A vacuum cup swivels on this piece, which carries both the load and the air. From the ball's centre: the ball runs between two 16 mm seats and against a nitrile O-ring. Its neck must stop at 22 degrees in a flared opening, 14 mm across at 5.3 mm up and 17 mm at 9 mm up. From 13.5 to 19.5 mm sits an M10 x 1 jam nut. Above it a brass stem has an M10 x 1 socket, tapped 11.5 mm deep, with its flat floor at 32.5 mm; that thread must be made airtight. The air way is to be at least 3 mm. The only access for holding the piece while the stem is tightened is an 11 mm hole below the ball. Loads are a 1,000 N pull and a 150 N knock, parallel to the cup's axis and 41.5 mm from it. Yearly quantity is 2,000.

The ball needs a polished, rust-free surface, so the piece is turned from 303 stainless bar, with the whole ball cut in one chucking. At 15.95 mm it has 0.05 mm of play in its seats.

A 9 mm neck meets the flare at 22 degrees. The weakest section under the knock is the thread root just above it, which the lean brings 5 mm nearer to the force: 150 N x 36.5 mm = 5.5 N m on 64 mm³ is 86 MPa, against a yield of about 240 MPa. The 3.5 mm bore leaves that wall thick and still beats the 3 mm asked for.

The thread engages 9 mm in the stem and ends 2.5 mm short of the tapping's end. Above it a 5.5 mm nose stops on the socket's floor. The 1.2 mm gap round the nose squeezes an O-ring of 1.5 mm cord by a fifth, which seals the thread.

A 4 mm hexagon socket is broached into the foot of the ball, so a key through the hole below can hold it. Air passes through the same socket.

The model, in CadQuery:

```python
"""Ball stud. Hollow ball, neck, thread and sealing nose. Origin: the ball's centre."""

from math import cos, radians, sqrt, tan
import cadquery as cq

EDGE = 0.3  # broken edges and small lead-ins
SLIP = 0.05  # play of the key in its socket, added at each flat
POINT = 140  # degrees, carbide drills
SEAT_D = 16
BALL_PLAY = 0.05  # 0.09 along the stem, of which the tolerances on the seats' places may take 0.06
NECK_D = 9
NECK_R = 1
NECK_TOP = 12.5
STUD_D = 10  # M10 x 1
STUD_GRIP = 9  # thread inside the body; it ends short of the tap's lead
STUD_LAND_D = 8.7
NOSE_D = 5.5
NOSE_L = 1.2  # stops on the socket's floor, which squeezes the seal by a fifth
STUD_BORE = 3.5
STUD_MOUTH_D = 5.2
STUD_KEY = 4  # hexagon socket in the ball, to tighten the stud by
STUD_KEY_DEPTH = 4
KEY_PILOT_D = 4.2
KEY_PILOT_DEPTH = 5  # with room for the broach's chips
JAM_T = 6
JAM_Z = 13.5  # its underside above the ball's centre
SOCKET_DEPTH = 13
BALL_D = SEAT_D - BALL_PLAY
BALL_END = -sqrt(BALL_D**2 - STUD_MOUTH_D**2) / 2
BODY_Z = JAM_Z + JAM_T
STUD_THREAD_TOP = BODY_Z + STUD_GRIP
STUD_TOP = BODY_Z + SOCKET_DEPTH


def point_h(d):
    """The height of a drill's point."""
    return d / 2 / tan(radians(POINT / 2))


def on_sphere(d, r):
    """The height over the centre at which a sphere of diameter d has the radius r."""
    return sqrt(d * d / 4 - r * r)


bore, pilot, step = STUD_BORE / 2, KEY_PILOT_D / 2, STUD_TOP - NOSE_L
end, root = (STUD_MOUTH_D / 2, BALL_END), (NECK_D / 2, on_sphere(BALL_D, NECK_D / 2))
run_in = (STUD_D - STUD_LAND_D) / 2
outline = (
    cq.Workplane("XY")
    .polyline([root, (NECK_D / 2, NECK_TOP), (STUD_D / 2, NECK_TOP + (STUD_D - NECK_D) / 2), (STUD_D / 2, STUD_THREAD_TOP - run_in),
               (STUD_LAND_D / 2, STUD_THREAD_TOP), (STUD_LAND_D / 2, step), (NOSE_D / 2, step), (NOSE_D / 2, STUD_TOP - EDGE),
               (NOSE_D / 2 - EDGE, STUD_TOP), (bore, STUD_TOP), (bore, BALL_END + KEY_PILOT_DEPTH + point_h(KEY_PILOT_D - STUD_BORE)),
               (pilot, BALL_END + KEY_PILOT_DEPTH), (pilot, BALL_END + STUD_MOUTH_D / 2 - pilot), end])
    .threePointArc((BALL_D / 2, 0), root)
    .close()
)
# both ends of the neck are rounded
neck_ends = cq.selectors.BoxSelector((NECK_D / 2 - 0.01, 0, -1), (NECK_D / 2 + 0.01, NECK_TOP + 0.01, 1))
section = cq.Sketch().face(outline.val()).vertices(neck_ends).fillet(NECK_R).reset()
stud = cq.Workplane("XZ").placeSketch(section).revolve(360, (0, 0, 0), (0, 1, 0))
key = (
    cq.Workplane("XY", origin=(0, 0, BALL_END))
    .polygon(6, (STUD_KEY + 2 * SLIP) / cos(radians(30)))
    .extrude(STUD_KEY_DEPTH)
)
stud = stud.cut(key)

result = stud
```
